- Moving table of a six-legged motion platform. Datum: centre of its underside.
- Three corner blocks bolt on below, 120° apart. Each has its outer edge 461.9 mm out and is 160 mm wide there.
- Each block takes three M10 × 25 screws from below, whose heads sit 13 mm under the plate: at 448.9 mm out on the centreline, and at 374.9 mm out, 70 mm to either side.
- Two 8 mm dowels locate each block, 412.9 mm out and 62 mm to either side.
- The payload's frame is held from above by six M10 screws on a 100 mm grid round the centre: three rows along the line to one corner, two across.
- Elsewhere the upper face stays closed.
- Payload 300 kg, heaved at 7 m/s²: 5.0 kN.
- Every kilogram here is moved by the legs.
- 30 a year, used indoors.

Stiffness and moving mass decide this plate. In 6061-T6 at 22 mm it weighs 26 kg; steel of the same stiffness would be 15 mm thick and weigh 52 kg.

With all 5.0 kN at the centre, each corner carries 1.7 kN. Taken as three tapering arms 413 mm long, the plate sags about 1.1 mm and sees about 12 MPa.

The outline is a triangle with its tips cut off, 720 mm on the long sides and 160 mm on the short ones, flush with the blocks. It is routed from plate, with 0.5 mm chamfers.

The blocks' screws enter 12 mm. Their threads are 14.5 mm deep and the drill ends about 2 mm below the upper face, which stays closed. The dowel holes are 7.98 mm, for a press fit. The payload's threads are 14 mm deep.

The model, in CadQuery:

```python
"""Top plate. Its underside is z = 0."""

from math import cos, radians, sin, sqrt
import cadquery as cq

PITCH = {3: 0.5, 4: 0.7, 5: 0.8, 6: 1, 8: 1.25, 10: 1.5, 12: 1.75}  # coarse threads
LEAD_IN = 0.5  # chamfer on bores, spigots and shaft ends
EDGE_BREAK = 0.5  # chamfer on cut edges that a hand meets; where none is drawn, the program or the tumbler breaks the edge
CORNERS = (90, 210, 330)  # directions of the corners of the platform's fixed base; this plate's lie 60 degrees further round
DOWEL_DEPTH = 12
DOWEL_TIGHT = 7.98
TOP_LONG, TOP_SHORT, TOP_T = 720, 160, 22
TOP_CORNER = (2 * TOP_LONG + TOP_SHORT) / sqrt(12)
LOAD_GRID, LOAD_HOLES, LOAD_THREAD_L = 100, (2, 3), 14  # M10 for the payload
CORNER_SEAT_IN = 49
CORNER_BOLTS = [(-87, 70), (-87, -70), (-13, 0)]
CORNER_THREAD_L = 14.5
CORNER_DOWELS = [(-CORNER_SEAT_IN, 62), (-CORNER_SEAT_IN, -62)]


def triangle(long, short, first):
    """Corners of a triangle with its tips cut off; the first short side looks toward that angle."""
    reach = (2 * long + short) / sqrt(12)
    points = []
    for turn in (0, 120, 240):
        a = radians(first + turn)
        for y in (-short / 2, short / 2):
            points.append((reach * cos(a) - y * sin(a), reach * sin(a) + y * cos(a)))
    return points


def turned(points):
    """A solid turned about z from its half profile of (radius, z) points."""
    return cq.Workplane("XZ").polyline(points).close().revolve(360, (0, 0), (0, 1)).val()


def drilled(d, depth):
    """The tool for a blind hole into -z, ending in the drill's point."""
    return turned([(0, 0), (d / 2, 0), (d / 2, -depth), (0, -depth - 0.3 * d)])


def tapped(d, depth):
    """The tool for a blind thread into -z; the core hole goes two pitches further."""
    core = round(d - PITCH[d], 1)
    core_depth = depth + 2 * PITCH[d]
    return turned(
        [
            (0, 0),
            (d / 2, 0),
            (d / 2, -depth),
            (core / 2, -depth),
            (core / 2, -core_depth),
            (0, -core_depth - 0.3 * core),
        ]
    )


def corner_plane(angle):
    """The underside at a corner of the plate, x pointing outward and z out of the material."""
    c, s = cos(radians(angle)), sin(radians(angle))
    return cq.Plane(origin=(TOP_CORNER * c, TOP_CORNER * s, 0), xDir=(c, s, 0), normal=(0, 0, -1))


TOP_CORNERS = [corner_plane(a + 60) for a in CORNERS]

plate = (
    cq.Workplane("XY")
    .polyline(triangle(TOP_LONG, TOP_SHORT, CORNERS[0] + 60))
    .close()
    .extrude(TOP_T)
    .faces("|Z")
    .edges()
    .chamfer(EDGE_BREAK)
)

corner_thread = tapped(10, CORNER_THREAD_L)
corner_dowel = drilled(DOWEL_TIGHT, DOWEL_DEPTH)
for corner in TOP_CORNERS:
    plate = (
        plate.copyWorkplane(cq.Workplane(corner))
        .pushPoints(CORNER_BOLTS)
        .cutEach(lambda loc: corner_thread.moved(loc), True)
        .pushPoints(CORNER_DOWELS)
        .cutEach(lambda loc: corner_dowel.moved(loc), True)
    )

load_thread = tapped(10, LOAD_THREAD_L)
plate = (
    plate.copyWorkplane(cq.Workplane("XY", origin=(0, 0, TOP_T)))
    .rarray(LOAD_GRID, LOAD_GRID, *LOAD_HOLES)
    .cutEach(lambda loc: load_thread.moved(loc), True)
    .faces(">Z")
    .edges("%CIRCLE")
    .chamfer(LEAD_IN)
)

result = plate
```
